Needed: the middle body of a naturally cooled servo motor, 6,000 a year. It holds the stator, takes its heat away and joins two end shields. Measure from its front end, about the shaft axis.

- The shields' joint faces are 196 mm apart. Their spigots are 9 mm long, 126.96 mm across in front and 123.96 mm at the rear. Their O-rings stand 127.8 and 124.8 mm across before they enter.
- Stator: 126.22 mm across, from 42 to 152 mm; its winding heads are 123.1 mm across. It must not turn under 43 Nm when 100 K warmer.
- Four M5 screws run the whole length at (±57.3, ±40.2).
- One 3 mm dowel at (39, -56.5) in each end, 4 mm deep.
- Flange bolts at (±58.3, ±58.3) need 10 mm of radius free.
- Stay within a 140 mm square, with a flat for a 77 by 39 mm plate.
- IP65 against dust and coolant.

The section is the same from end to end, so I extrude it in 6063 and saw it to length. The die also forms the four 6 mm screw holes, which saves drilling 196 mm deep. Each lies in a rib of 6.3 mm radius.

A square body would cover the flange bolts. A 140 mm round with flats 138 mm apart clears their axes by 11.9 mm, and the 49 mm wide flats take the plate.

The bore steps down from front to rear: 127, 126 and 124 mm. The heated housing therefore drops over the stator until the last step stops it, and the winding heads pass through. The stator's 0.22 mm of interference loses 0.144 mm to 100 K; what remains after tolerances still holds about 400 Nm, so there are no pins.

Both mouths flare by 0.7 mm over 2 mm. They begin 0.3 mm outside the O-rings and lead them in uncut. The outside is painted.

CAD program (CadQuery, mm):

```python
"""Housing."""

from math import cos, hypot, radians, sin, tan
import cadquery as cq

FLANGE_T = 12
FRONT_SPIGOT_D = 127
REAR_SPIGOT_D = 124
MOUTH_FLARE, MOUTH_L = 0.7, 2  # a lead-in of 19 degrees, which begins 0.3 outside the ring
BODY_D, BODY_FLATS, FLAT_W = 140, 138, 49
SHOULDER_X, SHOULDER_Y, SHOULDER_LEAN = 43.5, 62, 20
TIE_CIRCLE, TIE_ANGLE, TIE_RIB_R = 140, 35, 6.3
TIE_HOLE = 6
BODY_END = 214
PLATE_T = 6
REAR_JOINT = BODY_END - PLATE_T
HOUSING_L = REAR_JOINT - FLANGE_T
DOWEL_D = 3
DOWEL_SEAT = 5
DOWEL_AT = (39, -56.5)
STACK_AT, SHEETS, SHEET_T = 54, 220, 0.5
STACK_L = SHEETS * SHEET_T
STATOR_D = 126


def polar(r, angle):
    return r * cos(radians(angle)), r * sin(radians(angle))


def four(x, y):
    return [(x, y), (-x, y), (-x, -y), (x, -y)]


def lean(height, degrees):
    return height * tan(radians(degrees))


TIES = four(*polar(TIE_CIRCLE / 2, TIE_ANGLE))


def pad(x, y, foot, degrees, radius):
    """A bar with leaning sides and a flat top at y, rounded at its two top corners."""
    wide = x + lean(foot, degrees)
    return (
        cq.Workplane("XY")
        .polyline([(-wide, y - foot), (wide, y - foot), (x, y), (-x, y)])
        .close()
        .extrude(HOUSING_L)
        .edges("|Z and >Y")
        .fillet(radius)
    )


def housing_body():
    """A round with four flats, four shoulders and four ribs for the tie screws."""
    half, r, foot = BODY_FLATS / 2, BODY_D / 2, 14
    body = (
        cq.Workplane("XY")
        .circle(r)
        .extrude(HOUSING_L)
        .intersect(cq.Workplane("XY").rect(BODY_FLATS, BODY_FLATS).extrude(HOUSING_L))
    )
    flat = pad(FLAT_W / 2, half, foot, 10, 1)
    for angle in (0, 90, 180, 270):
        body = body.union(flat.rotate((0, 0, 0), (0, 0, 1), angle))
    shoulder = pad(SHOULDER_X, SHOULDER_Y, foot, SHOULDER_LEAN, 1.5)
    for angle in (0, 180):
        body = body.union(shoulder.rotate((0, 0, 0), (0, 0, 1), angle))
    body = body.union(cq.Workplane("XY").pushPoints(TIES).circle(TIE_RIB_R).extrude(HOUSING_L))

    def is_root(edge):
        c = edge.Center()
        return abs(hypot(c.x, c.y) - r) < 0.01 and max(abs(c.x), abs(c.y)) < half - 1

    return body.edges("|Z").filter(is_root).fillet(1.5)


def housing_bore():
    """Front register, stator seat with its shoulder, and rear register, from the front end."""
    front, seat, rear = FRONT_SPIGOT_D / 2, STATOR_D / 2, REAR_SPIGOT_D / 2
    start, stop = STACK_AT - FLANGE_T, STACK_AT + STACK_L - FLANGE_T
    return [(front + MOUTH_FLARE, 0), (front, MOUTH_L), (front, start - 4), (seat, start - 2), (seat, stop), (rear, stop), (rear, HOUSING_L - MOUTH_L), (rear + MOUTH_FLARE, HOUSING_L)]


bore = (
    cq.Workplane("XZ")
    .polyline([(0, 0), *housing_bore(), (0, HOUSING_L)])
    .close()
    .revolve(360, (0, 0, 0), (0, 1, 0))
)
tie_holes = cq.Workplane("XY").pushPoints(TIES).circle(TIE_HOLE / 2).extrude(HOUSING_L)
dowel_seat = cq.Workplane("XY").pushPoints([DOWEL_AT]).circle(DOWEL_D / 2).extrude(DOWEL_SEAT)

housing = (
    housing_body()
    .cut(bore)
    .cut(tie_holes)
    .cut(dowel_seat)
    .cut(dowel_seat.translate((0, 0, HOUSING_L - DOWEL_SEAT)))
)

result = housing
```
